The pinion of a small hypoid gear in our robot's wrist runs in one double-row bearing, 26 mm outside and 10 mm bore. Its outer ring has to be clamped axially, or the gear mesh will shift each time the load reverses. Thrust is up to about 700 N either way.

From the floor round the bearing's seat: the bearing stands 0.1 mm proud, and a pulley flange wider than 38 mm turns 3.2 mm above. The pulley's hub, 15 mm in diameter, comes down through the middle to the inner ring. The bearing's outer ring is solid outside about 21 mm diameter; inside that are seal and inner ring, which must not be touched. The floor has three M3 threads, evenly spaced on a 33 mm circle, in a pocket of 22 mm radius. We need 300 a year.

With 3.2 mm between floor and pulley and 0.1 mm taken by the bearing, the clamp has to be a thin plate with nothing on top. I use a ring laser-cut from 2.66 mm stainless 304. It leaves 0.44 mm under the turning pulley and needs no coat that would eat into that gap.

The screws lie under the pulley's flange, so their heads must be flush: three countersunk M3 holes on the 33 mm circle. The countersinks are 1.7 mm deep and leave 1 mm of plate below. At 700 N each screw sees about 230 N.

The ring's bore is 21 mm. It presses on the outer 2.5 mm of the bearing's outer ring, stays off seal and inner ring, and clears the 15 mm hub by 3 mm all round. Outside it is 42 mm, which leaves 1 mm to the pocket's wall.

CAD program (CadQuery, mm):

```python
"""Pinion retainer. Clamps the pinion's bearing in its seat, so that the thrust of the mesh finds no play.

Its underside lies on the bearing at z = 0, which is 0.1 above the floor; the pulley turns above it, on +z.
"""

import cadquery as cq

CLEAR = {3: 3.4, 4: 4.5, 5: 5.5, 6: 6.6, 8: 9, 10: 11, 12: 13.5, 16: 17}
SUNK_HEAD = {3: (6.72, 2), 4: (8.96, 2.5), 6: (13.44, 4)}  # ISO 10642: head, key
GAUGE_12 = 2.66

PINION_RETAINER, PINION_BOLTS = (42, 21), (33, 3)

result = (
    cq.Workplane("XY")
    .circle(PINION_RETAINER[0] / 2)
    .circle(PINION_RETAINER[1] / 2)
    .extrude(GAUGE_12)
    .faces(">Z")
    .workplane(origin=(0, 0, GAUGE_12))
    .polarArray(PINION_BOLTS[0] / 2, 0, 360, PINION_BOLTS[1])
    .cskHole(CLEAR[3], SUNK_HEAD[3][0], 90)
)
```
